One rack carries all the radar equipment in a drone's pod, a tube of 121 mm bore. Datum: the tube's axis; x aft from the front hanger.

Hangers at x 0 and 273 bear on the rack 59.9 above the axis, each with M3 screws 23 ahead and behind. An 8.8 mm connector comes down at x 0.

The antenna, 400 x 60, must face left, 15° below level, centred at x -9. It has four M3 threads, 389 x 44 apart, and a lead to the other side at x 2.

Boxes sit behind it, centred at x -132 (130 x 70), -34 (45 x 45), 86 (140 x 70) and 226 (60 x 60). Each has M3 threads in two opposite corners, 8 from the edges.

The boxes weigh 1.2 kg, the antenna 0.4. At 6 g the pod pulls 206 N down, mostly at the front hanger. The rack slides in endways. 60 a year.

Everything hangs from a line above and faces sideways, so an angle section does it: a narrow flange under the hangers and a deep web for the equipment. I cut it by laser from 1.5 mm 5052, which bends without cracking, and bend it once, by 105°. That one bend sets the antenna's 15°.

The web is 98 mm deep and leans back under the hangers, so its middle hangs nearly below the screws. Antenna on the left face and boxes on the right share it. The rack is 522 mm long.

The bend is the weak place. The heavier boxes put the weight some 20 mm to its right. If the front hanger takes all 206 N over 60 mm of flange, that is about 180 MPa, close to yield, so it needs a load test.

Clinch nuts in the flange let the screws come from outside the tube. A 16 mm hole takes the antenna lead's grommet, and a 9 mm one the connector.

The part in CadQuery (millimetres):

```python
"""Pod chassis. x runs aft from a point 489 ahead of the front hanger, y to the right and z up from the tube's axis."""

import math
import cadquery as cq

CLEAR = {2: 2.4, 3: 3.4, 4: 4.5, 5: 5.5}  # clearance holes for metric screws
CLINCH_D = 4.2
POD_PAD_Z = 59.9
LUG_SCREW = 23
PYLON_X = (489, 762)
PYLON_BORE = 9
CHASSIS_X, CHASSIS_T, CHASSIS_FLANGE, CHASSIS_WEB, LOOK_DOWN = (276, 798), 1.5, (-8, 8.5), 98, 15
GROMMET_AT, GROMMET = (491, 82), (19, 16, 9, 1.5)  # outside, groove, bore, lip
POD_UNITS = {"transceiver": (357, 130, 70, 36), "inertial": (455, 45, 45, 24), "processor": (575, 140, 70, 36), "blower": (715, 60, 60, 26)}  # x, length, height, depth
UNIT_S = 53
ARRAY_AT = (480, 66)
ARRAY_FEET = (194.5, 22, 5)

CHASSIS_SCREW_X = [x + way * LUG_SCREW for x in PYLON_X for way in (-1, 1)]
BEND_CENTRE = cq.Vector(0, CHASSIS_FLANGE[0], POD_PAD_Z - 2 * CHASSIS_T)
WEB_NORMAL = cq.Vector(0, math.cos(math.radians(LOOK_DOWN)), math.sin(math.radians(LOOK_DOWN)))
WEB = cq.Plane(BEND_CENTRE - WEB_NORMAL * CHASSIS_T, (1, 0, 0), WEB_NORMAL)  # the face that carries the units; y runs down it
UNIT_SCREWS = [(x + way * (length / 2 - 8), UNIT_S + way * (height / 2 - 8)) for x, length, height, _ in POD_UNITS.values() for way in (1, -1)]
ARRAY_SCREWS = [(ARRAY_AT[0] + a * ARRAY_FEET[0], ARRAY_AT[1] + b * ARRAY_FEET[1]) for a in (1, -1) for b in (1, -1)]


def web_point(s, depth):
    """A point of the web's section, s down from the bend and depth behind the face, as (y, z)."""
    p = WEB.toWorldCoords((0, s, -depth))
    return p.y, p.z


chassis = (
    cq.Workplane("YZ", origin=(CHASSIS_X[0], 0, 0))
    .moveTo(CHASSIS_FLANGE[1], POD_PAD_Z)
    .lineTo(CHASSIS_FLANGE[0], POD_PAD_Z)
    .tangentArcPoint(web_point(0, CHASSIS_T), relative=False)
    .lineTo(*web_point(CHASSIS_WEB, CHASSIS_T))
    .lineTo(*web_point(CHASSIS_WEB, 0))
    .lineTo(*web_point(0, 0))
    .tangentArcPoint((CHASSIS_FLANGE[0], POD_PAD_Z - CHASSIS_T), relative=False)
    .lineTo(CHASSIS_FLANGE[1], POD_PAD_Z - CHASSIS_T)
    .close()
    .extrude(CHASSIS_X[1] - CHASSIS_X[0])
)

# holes in the flange
flange = cq.Workplane("XY", origin=(0, 0, POD_PAD_Z))
chassis = (
    chassis.copyWorkplane(flange)
    .pushPoints([(x, 0) for x in CHASSIS_SCREW_X])
    .hole(CLINCH_D, CHASSIS_T)
    .copyWorkplane(flange)
    .pushPoints([(PYLON_X[0], 0)])
    .hole(PYLON_BORE, CHASSIS_T)
)

# holes in the web
web = cq.Workplane(WEB)
chassis = (
    chassis.copyWorkplane(web)
    .pushPoints(UNIT_SCREWS + ARRAY_SCREWS)
    .hole(CLEAR[3], CHASSIS_T)
    .copyWorkplane(web)
    .pushPoints([GROMMET_AT])
    .hole(GROMMET[1], CHASSIS_T)
    .copyWorkplane(web)
    .pushPoints([(CHASSIS_X[1] - 25, UNIT_S)])
    .hole(34, CHASSIS_T)
)

result = chassis
```
